In a hand pipette, the dose is set by how far the thumb can push a piston between two stops. This part carries the push from the thumb's stem to the piston and meets both stops. Heights are from its lower end, at rest.

- Piston: the lower end presses on a flat dish floor, 4 mm across, which pushes back with 5 to 8 N.
- Guide: an acetal bore from 22 to 34 mm, 4.2 mm wide at its top.
- Upper stop: a downward face at 48.5 mm, round a 4.5 mm hole. It is fitted over the part's upper end.
- Lower stop: an upward acetal face at 40 mm, round a 4.4 mm hole and reached from above through a 9 mm hole. Contact comes after 6.5 mm of travel; the stop then yields 2 mm.
- Stem: acetal, with a blind bore of 3.92 mm from 61 to 68 mm, fitted last.
- Thumb overload: 35 N.
- Use: hundreds of strokes a shift, in damp air.
- Quantity: 20,000 a year.

The stops face each other 8.5 mm apart and the travel is 6.5 mm, so whatever runs between them must be 2 mm thick. That is the collar, from 46.5 to 48.5 mm on a plain 4 mm rod.

The collar is 7.2 mm across, which leaves 0.9 mm all round in the 9 mm hole. Inside its rounded edge it bears on the lower stop over 19 mm², so 35 N gives 35 / 19 = 1.8 MPa, a light load for a plastic stop.

The rod is headed from 4 mm stainless wire, which doesn't rust in damp air. The collar is only 1.8 times the wire's diameter, so it can be upset in two blows. Turning the rod from 8 mm bar would cut away about 73% of the metal.

Nothing above the collar is wider than the upper stop's 4.5 mm hole. The top is knurled to grip the stem, and drawn as a plain press fit with 0.08 mm of interference. It bottoms in the blind bore, so the thumb's push doesn't rely on that grip. Chamfers of 0.3 mm start both ends in their bores.

The part in build123d (millimetres):

```python
"""Push rod. Its top is knurled for the stem; the knurl is drawn as a plain press fit"""

from build123d import *

STROKE = 6.5
HANDLE_Z = 91.5
MOUTH_H = 16
WEB_Z = 90
GLAND_H = 3
TOP_Z = 232
BUTTON_WALL = 1.5
STEM_L = 28
STEM_GRIP = 7
ROD_D = 4
ROD_EDGE = 0.3
COLLAR_D = 7.2
COLLAR_T = 2
FLANGE_T = 3.5
FLANGE_DISH = 2
HUB_H = 4
SUPPORT_T = 1.5
RETURN_SPRING = dict(wire=0.8, outer=11.2, active_coils=16, free_length=54, fitted_length=28)  # 5.2 N at rest
RIM_Z = HANDLE_Z + MOUTH_H
GLAND_Z = RIM_Z + GLAND_H
RETURN_Z = GLAND_Z + SUPPORT_T
FLANGE_Z = RETURN_Z + RETURN_SPRING["fitted_length"] - HUB_H
ROD_Z = FLANGE_Z + HUB_H + FLANGE_T - FLANGE_DISH
FIRST_STOP_Z = HANDLE_Z + WEB_Z
TRIM_Z = FIRST_STOP_Z + STROKE + COLLAR_T
STEM_Z = TOP_Z - BUTTON_WALL - STEM_L
ROD_L = STEM_Z + STEM_GRIP - ROD_Z
COLLAR_Z = TRIM_Z - COLLAR_T - ROD_Z  # on the rod
FOOT = (Align.CENTER, Align.CENTER, Align.MIN)

with BuildPart() as rod:
    Cylinder(ROD_D / 2, ROD_L, align=FOOT)
    chamfer(rod.edges().filter_by(GeomType.CIRCLE), ROD_EDGE)
    with Locations((0, 0, COLLAR_Z)):
        Cylinder(COLLAR_D / 2, COLLAR_T, align=FOOT)
    fillet([e for e in rod.edges().filter_by(GeomType.CIRCLE) if e.radius > ROD_D / 2 + 0.1], ROD_EDGE)

result = rod.part
```
